- Outer side cover of an inspection robot's tower, with a status light.
- Datum: tower middle, underside of its base plate; x outward is negative.
- Posts' outer faces at x = -125, with 12 mm blocks between them and the shell.
- Sheet covers end at x = -132.5. Their outline (y, z): (-304, -5), (-304, 147), (-244, 213), (-244, 683), (-107, 786), (68, 786), (90, 764), (90, 213), (220, 147), (220, -5).
- Light board: 40 × 170 mm, centred at y = 0, z = 575, x = -139, shining outward. A flat tinted pane up to 76 mm wide covers it and runs down to the foot.
- Two frame arms, 60 wide and 40 high, pass out underneath at y = ±136, tops at z = -20.
- Bolts at x = -143 above the arms must stay visible.
- Foam shuts the cover's open foot from z = 5 to 25, and sponge strips close its seams with the sheet covers.
- Rain, sun, knocks. 30 a year; one cheap tool is allowed.

The light and the bolts need room beyond the flat side, so this cover has real depth. ASA stands sun and rain, and at 30 a year one forming tool is affordable. I thermoform it at 5 mm wall over a tool that shapes its inside.

The main face lies at x = -142 and turns in 9 mm at its rim, ending 0.5 mm from the sheet covers. Walls have 3° of draft to leave the tool, and outer edges are rounded to 8.5 mm.

A rib 90 mm wide stands 57 mm out, giving the light depth and the pane a flat seat 68 mm wide; where the pane is widest, it overhangs this by 4 mm at each side. A flared foot with 15° sides makes room for the bolts.

A router trims the rest: a hem 2 mm above the arms, a skirt between them with 3 mm at each side, a 40 × 170 mm light window and two small windows over the bolts.

The corners between hem and skirt have a 4 mm radius, which keeps 2 mm to the arms' edges, rounded to 1.5 mm; an 8.5 mm radius comes within 0.6 mm of them. The bolt windows are cut in at 45° from above, toward the bolts' heads, and none of their edges is sharper than 45°. Cut straight in from the side, they leave the foot's sloping top with a sharp 15° edge within a finger's reach, and even 4 mm further back that is only 1 mm thick.

The part in build123d (millimetres):

```python
"""Left shell. The windows in its foot show the bolts above the arms."""

from math import cos, radians, sin, tan
from build123d import *

LEFT = (-1, 0, 0)
SIDES = (-1, 1)
HALF = 142
SHELL_T = 5
SHEET_T = 1.5
FRONT_Y = -244
BAY_FRONT_Y = -304
REAR_Y = 90
BAY_REAR_Y = 220
HEM_Z = -5
KNEE_Z = 147
WAIST_Z = 213
BROW_Z = 683
ROOF_Z = 786
SLOPE = 37
EAVE = 22
RIDGE_Y = FRONT_Y + (ROOF_Z - BROW_Z) / tan(radians(SLOPE))
ROOF_END_Y = REAR_Y - EAVE
RIM_H = 9
RIM_R = 8.5
DRAFT = 3
RIB_H = 57
RIB_W = 90
RIB_TOP = 750
RIB_CORNER = 16
RIB_BLEND = 8
FLARE_H = 55
FLARE_Y = (-202, 120)
FLARE_Z = -105
FLARE_R = 108
FLARE_ANGLE = 15
FLARE_BLEND = 9
FLARE_HEM = -18
SKIRT_Y = 103
SKIRT_Z = -61
ACCESS_AT = 147
ACCESS_W = 28
ACCESS_H = 23
ACCESS_TO = (-143, -10)  # x and z of the bolts' heads
STATUS_Z = 575
RIB_WINDOW_W = 40
STATUS_SIZE = (40, 170)


def outline(points, plane=Plane.XY):
    """A face through corners (u, v) or (u, v, radius)."""
    corners = [p[:2] for p in points]
    if sum(a[0] * b[1] - a[1] * b[0] for a, b in zip(corners, corners[1:] + corners[:1])) < 0:
        corners.reverse()
    with BuildSketch(plane) as sketch:
        Polygon(*corners, align=None)
        for u, v, r in (p for p in points if len(p) == 3):
            fillet(sketch.vertices().sort_by_distance((u, v, 0))[0], r)
    return sketch.sketch


def pad(w, h, r, at=(0, 0), plane=Plane.XY):
    with BuildSketch(plane) as sketch:
        with Locations(at):
            RectangleRounded(w, h, r)
    return sketch.sketch


FRONT_LINE = [(BAY_FRONT_Y, HEM_Z), (BAY_FRONT_Y, KNEE_Z), (FRONT_Y, WAIST_Z), (FRONT_Y, BROW_Z), (RIDGE_Y, ROOF_Z),
              (ROOF_END_Y, ROOF_Z)]
REAR_LINE = [(ROOF_END_Y + SHEET_T, ROOF_Z - SHEET_T), (REAR_Y, ROOF_Z - EAVE), (REAR_Y, WAIST_Z), (BAY_REAR_Y, KNEE_Z),
             (BAY_REAR_Y, HEM_Z)]
CORNER_R = 10
SHELL_BASE_X = -HALF + 20


def plateau_face(wall):
    """The left shell's side at the forming tool's base; it runs on below the hem."""
    low, wider = FLARE_Z - FLARE_R - 30, 36
    foot = lambda y, s: [(y + s * wider, low, 20), (y + s * wider, SKIRT_Z, 20), (y, FLARE_HEM - 8, 12)]
    corners = [(*p, CORNER_R) for p in FRONT_LINE[1:] + REAR_LINE[1:4]]
    side = outline(foot(BAY_FRONT_Y, -1) + corners + foot(BAY_REAR_Y, 1)[::-1], Plane.YZ.offset(SHELL_BASE_X))
    return offset(side, (SHELL_BASE_X + HALF - RIM_H) * tan(radians(DRAFT)) - wall / cos(radians(DRAFT)))


def shell_form(wall):
    """The left shell's outside, or with a wall its inside, which is the forming tool: a plateau, a rib and a flared foot."""
    face_x, rib_low = wall - HALF, FLARE_Z - 10
    side, plateau = Plane.YZ.offset(face_x), plateau_face(wall)
    rib_less, flare_less = (wall * (1 - sin(radians(angle))) / cos(radians(angle)) for angle in (DRAFT, FLARE_ANGLE))
    rib = pad(RIB_W - 2 * rib_less, RIB_TOP - rib_low - 2 * rib_less, RIB_CORNER - rib_less, (0, (RIB_TOP + rib_low) / 2), side)
    flare_r = FLARE_R - flare_less
    flare = pad(FLARE_Y[1] - FLARE_Y[0] + 2 * flare_r, 2 * flare_r + 2, flare_r, (sum(FLARE_Y) / 2, FLARE_Z - 1), side)
    level = lambda part, x: part.faces().filter_by(Axis.X).filter_by_position(Axis.X, x - 0.01, x + 0.01)[0]
    forms = []
    for face, height, taper, blend in ((rib, RIB_H, DRAFT, RIB_BLEND), (flare, FLARE_H, FLARE_ANGLE, FLARE_BLEND)):
        with BuildPart() as form:
            extrude(-plateau.face(), SHELL_BASE_X - face_x, taper=DRAFT)
            extrude(-face.face(), height, taper=taper)
            fillet(level(form, face_x).inner_wires()[0].edges(), blend + wall)
            fillet(level(form, face_x - height).edges(), RIM_R - wall)
            fillet(level(form, face_x).outer_wire().edges(), RIM_R - wall)
        forms.append(form.part)
    return forms[0] + forms[1]


def shell_trim():
    """What the router leaves, seen from the side: the hem over the arms, the skirt between them and the light's window."""
    # The 4 mm corners between hem and skirt clear the arms' edges
    hem = lambda y, s: [(y + s * 10, 17), (y - s * 22, FLARE_HEM, 12), (s * SKIRT_Y, FLARE_HEM, 4), (s * SKIRT_Y, SKIRT_Z, 6)]
    with BuildSketch(Plane.YZ) as sketch:
        add(outline([(BAY_FRONT_Y - 10, ROOF_Z + 10), *hem(BAY_FRONT_Y, -1), *hem(BAY_REAR_Y, 1)[::-1],
                     (BAY_REAR_Y + 10, ROOF_Z + 10)]))
        with Locations((0, STATUS_Z)):
            RectangleRounded(RIB_WINDOW_W, STATUS_SIZE[1], 8.5, mode=Mode.SUBTRACT)
    return sketch.sketch


def access_windows():
    """The foot's windows, square to a 45 degree line down to the bolts' heads, so that its sloping top gets no sharp edge."""
    with BuildSketch(Plane((ACCESS_TO[0], 0, ACCESS_TO[1]), x_dir=(0, 1, 0), z_dir=(-1, 0, 1))) as sketch:
        # They have the router's round corners
        with Locations(*[(s * ACCESS_AT, 0) for s in SIDES]):
            RectangleRounded(ACCESS_W, ACCESS_H, 6.5)
    return sketch.sketch


outside, inside, trim, windows = shell_form(0), shell_form(SHELL_T), shell_trim(), access_windows()
with BuildPart() as part:
    add(outside)
    add(inside, mode=Mode.SUBTRACT)
    extrude(trim.moved(Location((-HALF + RIM_H, 0, 0))), 2 * RIB_H, LEFT, mode=Mode.INTERSECT)
    extrude(windows, FLARE_H, both=True, mode=Mode.SUBTRACT)

result = part.part
```
